- Closes the open end of a drilled grease duct in an anodised aluminium slide.
- Seat: reamed hole, 5 mm diameter, 3.3 mm deep from the surface. The duct behind it is 4.9 mm.
- Nothing may stand out of the surface: at half the places a fixed beam passes 0.7 mm away.
- Must hold against a hand grease gun and stay tight as the slide warms and cools.
- Fitted once and never removed; it stays visible on the slide's sides.
- 8,000 a year.

A threaded plug would need a socket and more depth than 3.3 mm offers, so this is a plain pin, pressed in flush. It is turned from 6061-T6 bar. Being aluminium like the slide, it expands with it and keeps its grip, and anodising matches the surface around it.

The diameter is 5.04 mm, 0.04 over the reamed hole. The length is 3 mm, so it reaches flush with 0.3 mm to spare before the end of the seat. The inner end tapers by 0.2 mm a side over 0.4 mm, which starts it straight. The outer face is flat with a full edge, so that no ring-shaped groove shows.

CAD program (FreeCAD, mm):

```python
"""Duct plug. Its outer face is at z = 0."""

import FreeCAD as App
import Part
from FreeCAD import Vector

STOPPER_D = 5
STOPPER_L = 3
STOPPER_LEAD = 0.4
STOPPER_GRIP = 0.04


def turned(outline):
    """A solid of revolution about z from (radius, z) corners."""
    points = [Vector(x, 0, z) for x, z in outline]
    face = Part.Face(Part.makePolygon(points + points[:1]))
    return face.revolve(Vector(0, 0, 0), Vector(0, 0, 1), 360)


r = (STOPPER_D + STOPPER_GRIP) / 2

result = turned([(0, 0), (r, 0), (r, STOPPER_LEAD - STOPPER_L), (r - STOPPER_LEAD / 2, -STOPPER_L), (0, -STOPPER_L)])
Part.show(result)
```
